Between the two end shields of a servo motor, 148 mm apart, a housing must hold the wound core, carry off its heat and keep out water to IP65. Datum: its front face and the axis, x sideways and y up.

- Core: 90.09 mm across, from 32 to 131 mm behind the datum, put in from the front. A notch 4.05 mm wide and 2 mm deep runs along it at 285° from x. Windings behind it stay within 43.5 mm radius.
- Spigots: 93.95 mm in front, 92.95 mm at the rear, both 9 mm long with O-rings.
- M5 screws: front (45, 27.5), (-27.5, 45), (-45, -27.5), (27.5, -45); rear (±45, ±27.5).
- The shields have 4.2 mm locating holes at (27.5, 45) in front and (27.5, -45) at the rear.
- M8 heads, 13 mm across, need access along the corners, 65 mm from the axis.
- Room: 108 mm square.
- Torque 53 N m; 0 to 125 °C.
- 5,000 a year.

The outside has the same section from end to end, so I saw it from a 6061-T6 extrusion, 104 mm square with a recess along each corner for the M8 heads. Then I bore it and tap both ends for M5.

The core is shrunk in by 0.09 mm. Round the core the wall is thinnest at the recesses, 4.3 mm, and I estimate 135 MPa there against a proof stress of 240 MPa, still to be tested. Aluminium outgrows steel by 90 × 11.6e-6 × 88 = 0.092 mm over 88 K, so the fit is gone when hot. The joint is bonded as well, and two 3.98 mm holes on the notch's line take pressed pins that key the core.

A rib of 89 mm bore stops the core and still lets the windings pass. The front bore of 94 mm clears the core on its way in. Each end has a reamed seat for a 4 mm dowel, which clocks its shield.

The model, in CadQuery:

```python
"""Stator housing. z runs forward along the axis; the front face is at z = -9 and the rear face at z = -157."""

import math
import cadquery as cq

FLANGE_T = 9
BODY, PANEL, NOTCH_R, EDGE_R = 104, 65, 8, 2
HOUSING_END = -157
STATOR_D, FRONT_BORE, REAR_BORE = 90, 94, 93  # seats of the stator and of the spigots
STOP_D, STOP_W, BORE_RAMP = 89, 1.5, 25  # the rib that stops the stator, and the slope from seat to seat
TIE_A, TIE_B = 45, 27.5  # the housing screws lie in the shoulders of the four panels
FRONT_TIES = [(-TIE_A, -TIE_B), (-TIE_B, TIE_A), (TIE_A, TIE_B), (TIE_B, -TIE_A)]
REAR_TIES = [(x, y) for x in (-TIE_A, TIE_A) for y in (-TIE_B, TIE_B)]
TIE_D = 5
TIE_DRILL = 4.2
TIE_THREAD = 15
TIE_HOLE = 17
DOWEL_L = 10
DOWEL_SEAT = 3.98
DOWEL_DRILL = 3.8
DOWEL_DEEP, FRONT_DOWEL, REAR_DOWEL = 6, (TIE_B, TIE_A), (TIE_B, -TIE_A)  # one clocks each end shield
SPIGOT_H = 9
LEAD_IN, RELIEF = 0.5, 0.25
TEETH, FIRST_TOOTH = 12, 15
TOOTH_ANGLES = [FIRST_TOOTH + k * 360 / TEETH for k in range(TEETH)]
STACK, STACK_FRONT = 99, -41
STACK_BACK = STACK_FRONT - STACK
BACK_NOTCH_X = 43
LOCK_ANGLE, LOCK_TIP, LOCK_Z = TOOTH_ANGLES[9], BACK_NOTCH_X + 0.2, (-55, -125)  # the two pins in one of the notches


def polar(radius, angle):
    return radius * math.cos(math.radians(angle)), radius * math.sin(math.radians(angle))


def tan(angle):
    return math.tan(math.radians(angle))


def turned(corners):
    """Corners as (radius, z), revolved about z."""
    return cq.Workplane("XZ").polyline(corners).close().revolve(360, (0, 0), (0, 1))


def tapped_hole(diameter, drill, thread, depth):
    """A blind thread or reamed seat with the drill's point, down from z = 0."""
    point = depth + drill / 2 / tan(70)
    return turned([(0, 0), (diameter / 2, 0), (diameter / 2, -thread), (drill / 2, -thread), (drill / 2, -depth), (0, -point)])


def body_corners(width, panel):
    """The square with a recess along each corner, for the mounting bolts."""
    a, b = width / 2, panel / 2
    quarter = [(a, b), (b, b), (b, a)]
    return [(x * c - y * s, x * s + y * c) for c, s in ((1, 0), (0, 1), (-1, 0), (0, -1)) for x, y in quarter]


def stop_profile():
    """The rib behind the stator, and the slope from it to the rear seat."""
    stop, rear = STOP_D / 2, REAR_BORE / 2
    return [(stop, STACK_BACK), (stop, STACK_BACK - STOP_W), (rear, STACK_BACK - STOP_W - (rear - stop) / tan(BORE_RAMP))]


def housing_bore_profile():
    front, seat, rear, seat_end = FRONT_BORE / 2, STATOR_D / 2, REAR_BORE / 2, -FLANGE_T - SPIGOT_H - 1
    return [(front + LEAD_IN, -FLANGE_T), (front, -FLANGE_T - 1.5), (front, seat_end), (seat, seat_end - (front - seat) / tan(BORE_RAMP)),
            (seat, STACK_BACK + 2), (seat + RELIEF, STACK_BACK + 1), (seat + RELIEF, STACK_BACK), *stop_profile(),
            (rear, HOUSING_END + 1.5), (rear + LEAD_IN, HOUSING_END)]


LOCKS = [cq.Plane(origin=(*polar(LOCK_TIP, LOCK_ANGLE), z), normal=(*polar(1, LOCK_ANGLE), 0)) for z in LOCK_Z]

inner = PANEL / 2 + 0.5
housing = (
    cq.Workplane("XY", origin=(0, 0, HOUSING_END))
    .polyline(body_corners(BODY, PANEL))
    .close()
    .extrude(-FLANGE_T - HOUSING_END)
    .edges("|Z and (>X or <X or >Y or <Y)")
    .fillet(EDGE_R)
    .edges("|Z")
    .edges(cq.selectors.BoxSelector((-inner, -inner, HOUSING_END), (inner, inner, 0)))
    .fillet(NOTCH_R)
    .cut(turned([(0, -FLANGE_T), *housing_bore_profile(), (0, HOUSING_END)]))
)

tie_hole = tapped_hole(TIE_D, TIE_DRILL, TIE_THREAD, TIE_HOLE)
dowel_hole = tapped_hole(DOWEL_SEAT, DOWEL_DRILL, DOWEL_DEEP, DOWEL_DEEP + 1)
for z, turn, ties, dowel in ((-FLANGE_T, 0, FRONT_TIES, FRONT_DOWEL), (HOUSING_END, 180, REAR_TIES, REAR_DOWEL)):
    for at in ties:
        housing = housing.cut(tie_hole.rotate((0, 0, 0), (1, 0, 0), turn).translate((*at, z)))
    housing = housing.cut(dowel_hole.rotate((0, 0, 0), (1, 0, 0), turn).translate((*dowel, z)))

for lock in LOCKS:
    housing = housing.cut(cq.Workplane(lock).circle(DOWEL_SEAT / 2).extrude(2 * DOWEL_L))

result = housing
```
